- The friction skin on one lobe of an inflatable ring that grips a wet pipe of 100 mm bore. It also helps to draw the lobe back when the air is let out.
- Datum: robot axis; x runs outward through the middle of the lobe.
- The vented lobe is a hose in a ruffled nylon sleeve, whose crest lies at x = 41.4. It fills the 25 mm between two plates, with sides rounded to about 7.5 mm.
- A hub between the plates has a 17.5 mm bore and leaves 0.38 mm to each plate.
- One M3 screw runs through hub and plates at x = 14.85.
- A screw head 5.6 mm across stands on the inside of one plate, 19.5 mm from the axis and at 45° to this lobe.
- The neighbouring lobes have sheets of their own, at 90° to this one, in the same gaps.
- Inflated, the lobe presses on the wall with 34 N and carries 11 N along the pipe.
- Ten are made a year.

The skin must be grippy, stretchy and thin enough to be clamped, so it is cut from 0.5 mm silicone sheet. Laid flat, it is a strip about 82 mm long. It runs from one end of the hub, over the crest, to the other end.

It is 24 mm wide over the lobe. Near the axis that width would overlap the sheets at 90°, so each tail narrows to 17.4 mm at its end, 9.3 mm from the axis and just outside the hub's bore. The taper also clears the screw head beside it, by 0.1 mm.

A 2.8 mm hole in each tail grips the M3 screw and places the sheet until the plates close. The 0.38 mm gap then squeezes it by 24%.

From 41.9 mm to the wall at 50 mm, each side gives 8.1 mm. On some 65 mm of free strip that is about 25% of stretch. The ends should bear only this, so a patch of 4 × 12 mm at the crest is bonded to the hose and takes the 11 N, at 0.23 MPa.

The model, in CadQuery:

```python
"""Front long grip sheet."""

import math
import cadquery as cq

SQUEEZE = 0.1
SCREW_SQUARE = 21
FRONT_HUB = 25
GRIP_T, GRIP_W = 0.5, 24  # clear silicone of 30 Shore A, which lies tight on its lobe
GRIP_ROOT = 9.3
GRIP_ROOT_W = 17.4
GRIP_TAPER_END = 17
GRIP_HOLE = 2.8
SHOULDER_R = 11
SHOULDER_RADIAL = 7
TEE_Y = 30
TEE_W = 10.4
COLLAR_LENGTH = 9
TEE_END = TEE_W / 2 + COLLAR_LENGTH
HOOP_R = 46
END_CREST = (TEE_END + TEE_Y - SHOULDER_R) / math.sqrt(2) + SHOULDER_R + SHOULDER_RADIAL
END_LOOP = (END_CREST - SQUEEZE, SHOULDER_RADIAL + GRIP_T)


def grip_tail(reach, height):
    """One half of a grip sheet, flat; x runs outward from the robot's axis. It is threaded on a long screw, which places it until the nuts clamp it."""
    side = [(GRIP_ROOT, GRIP_ROOT_W / 2), (GRIP_TAPER_END, GRIP_W / 2), (reach, GRIP_W / 2)]
    return (
        cq.Workplane("XY")
        .polyline([(x, -y) for x, y in side] + side[::-1])
        .close()
        .moveTo(SCREW_SQUARE / math.sqrt(2), 0)
        .circle(GRIP_HOLE / 2)
        .extrude(height, both=True)
    )


def grip_sheet(between_plates, crest, radius):
    """It lies on the vented hose, and draws its lobe back in after each grip.
    Silicone adhesive, worked into the weave of the one ruffle at the crest, bonds it over 4 x 12; the other ruffles unfold under it"""
    outer = (
        cq.Workplane("XY")
        .box(2 * (crest + GRIP_T), 2 * GRIP_W, between_plates)
        .edges("|Y")
        .fillet(radius + GRIP_T)
    )
    inner = (
        cq.Workplane("XY")
        .box(2 * crest, 2 * GRIP_W, between_plates - 2 * GRIP_T)
        .edges("|Y")
        .fillet(radius)
    )
    return outer.cut(inner).intersect(grip_tail(HOOP_R, between_plates))


result = grip_sheet(FRONT_HUB, *END_LOOP)
```
